The arm links a hip drive to the leg of an exoskeleton. Datum: the hip axis and the drive's inner face, with heights outward.

- Drive's output: six M3 screws and three 4 mm pins, on circles of 20 and 24. The pins reach in to height 7.8. The arm presses on a bearing's inner ring (30 to 35.3 across) at 10.5. A felt ring, bore 32.1, rubs from 9.4 to 10.4.
- A 6 x 2 magnet sits on the axis, over a sensor that ends at 3.7.
- Way out, to a radius of 45: heights 3.7 to 12, but only to 8.7 between radii of 19 and 27.5, where the bearing's housing reaches in.
- Leg hinge: a fore-and-aft pin, 59 below the axis, at height 10.5. The leg's knuckle is 14 across and 17.75 long, with stop faces 5.5 from the pin. Shoulder screw 5 x 30, 9 mm head, M4 nut at the rear.
- Loads: 16 N m of drive torque; 50 N sideways, 359 below the axis.
- 6,000 a year, for both sides, outdoors.

The sideways push governs. Just below the hub it gives 50 N x 341 mm = 17 N m. A blade 30 mm wide and 4 thick has 80 mm³, so it sees 213 MPa; 7075-T6 yields near 500. The drive torque acts across the 30 mm and adds only 27 MPa of bending.

The blade runs from height 4.2 to 8.2, 0.5 mm clear of both the sensor and the bearing's housing, and thickens from 30 mm below the axis towards the hinge. The hub flares out onto it.

The hinge end is a fork, 35 mm long with an 18 mm gap, which leaves 0.25 mm of play. Its flat root lies 5.5 mm above the pin and stops the leg.

Both fork ends have a hexagon pocket. The nut can thus face the rear on either side of the body, and one arm serves both.

It is forged flat, which suits a thin blade between two thick ends. Hub, fork and bores are then milled, the pockets broached, and the arm is tumbled and anodised.

CAD program (CadQuery, mm):

```python
"""Output arm."""

from math import cos, radians, sin
import cadquery as cq

SLIP = 0.03
HINGE_DROP, HINGE_OUT = 59, 10.5  # the abduction pin, below the hip axis and out from the drive's inner face
MODULE = 0.4
SUN = 15
PLANET = 45
ORBIT = MODULE * (SUN + PLANET) / 2
PLANET_ANGLES = (90, 210, 330)
CROSS_Z = (10.5, 15.5)
PLANET_PIN = 4
OUTPUT_PCD = 20
ANVIL_HOLE = 6.1  # an anvil backs the sun shaft through the arm while bearing and rotor are pressed on; then the hip magnet shuts the hole
ARM_Z, ARM_HUB, ARM_W, ARM_TAPER, ARM_FLARE = (4.2, 8.2), 33, 30, 30, 1.2  # the blade can bear 35 N m sideways, or 100 N at 359 below the axis
KNUCKLE_D = 14
KNUCKLE_L = 35
FORK_GAP = 18
FORK_ROOT = 5.5
HINGE_PIN = 5
NUT_FLATS, NUT_DEPTH = 7.1, 5  # the fork takes a shoulder screw 5 x 30, M4 x 5, with a head of 9 x 4


def polar(r, angle):
    return r * cos(radians(angle)), r * sin(radians(angle))


OUTPUT_SCREWS = [polar(OUTPUT_PCD / 2, a) for a in range(0, 360, 60)]
PLANET_PINS = [polar(ORBIT, a) for a in PLANET_ANGLES]


def arm_side():
    """The arm seen from behind: a blade that thickens toward the knuckle."""
    knuckle = cq.Workplane("YZ").center(-HINGE_DROP, HINGE_OUT).circle(KNUCKLE_D / 2).extrude(20, both=True)
    return (
        cq.Workplane("YZ")
        .polyline([
            (ARM_HUB, ARM_Z[0]),
            (ARM_HUB, ARM_Z[1]),
            (-ARM_TAPER, ARM_Z[1]),
            (-HINGE_DROP, HINGE_OUT + 3.7),
            (-HINGE_DROP, ARM_Z[0] + 0.7),
            (-ARM_TAPER, ARM_Z[0]),
        ])
        .close()
        .extrude(20, both=True)
        .union(knuckle)
        .edges("|X")
        .edges(cq.selectors.BoxSelector((-1, -HINGE_DROP + 3, 0), (1, -HINGE_DROP + 7, 20)))
        .fillet(2.5)
    )


def arm_plan():
    half, ear = ARM_W / 2, KNUCKLE_L / 2
    return (
        cq.Workplane("XY")
        .polyline([(half, 0), (half, -44), (ear, -51), (ear, -70), (-ear, -70), (-ear, -51), (-half, -44), (-half, 0)])
        .close()
        .extrude(20)
        .union(cq.Workplane("XY").circle(ARM_HUB / 2).extrude(20))
    )


def arm_hub():
    """It flares out onto the blade."""
    foot = ARM_Z[1] + ARM_FLARE
    return (
        cq.Workplane("XZ")
        .polyline([
            (0, ARM_Z[1]),
            ((ARM_HUB + 3 * ARM_FLARE) / 2, ARM_Z[1]),
            ((ARM_HUB - 0.1) / 2, foot),
            ((ARM_HUB - 0.3) / 2, CROSS_Z[0]),
            (0, CROSS_Z[0]),
        ])
        .close()
        .revolve(360, (0, 0), (0, 1))
        .intersect(arm_plan())
    )


ear = KNUCKLE_L / 2
part = (
    arm_side()
    .intersect(arm_plan())
    .union(arm_hub())
    .copyWorkplane(cq.Workplane("back", origin=(0, 0, ARM_Z[0])))
    .pushPoints(OUTPUT_SCREWS)
    .cskHole(3.2, 6.8, 90)
    .copyWorkplane(cq.Workplane("XY", origin=(0, 0, CROSS_Z[0])))
    .pushPoints(PLANET_PINS)
    .hole(PLANET_PIN + SLIP)
    .pushPoints([(0, 0)])
    .hole(ANVIL_HOLE)
)

fork = cq.Workplane("XY").box(FORK_GAP, 20, 20, centered=(True, False, False)).translate((0, FORK_ROOT - HINGE_DROP - 20, 0))
pin = cq.Workplane("YZ", origin=(-ear, -HINGE_DROP, HINGE_OUT)).circle(HINGE_PIN / 2).extrude(KNUCKLE_L)
nut = (
    cq.Workplane("YZ", origin=(ear - NUT_DEPTH, -HINGE_DROP, HINGE_OUT))
    .polyline([polar(NUT_FLATS / 2 / cos(radians(30)), a) for a in range(30, 390, 60)])
    .close()
    .extrude(NUT_DEPTH)
)

# the rear one takes the nut, on either side of the body
result = part.cut(fork).cut(pin).cut(nut).cut(nut.mirror("YZ"))
```
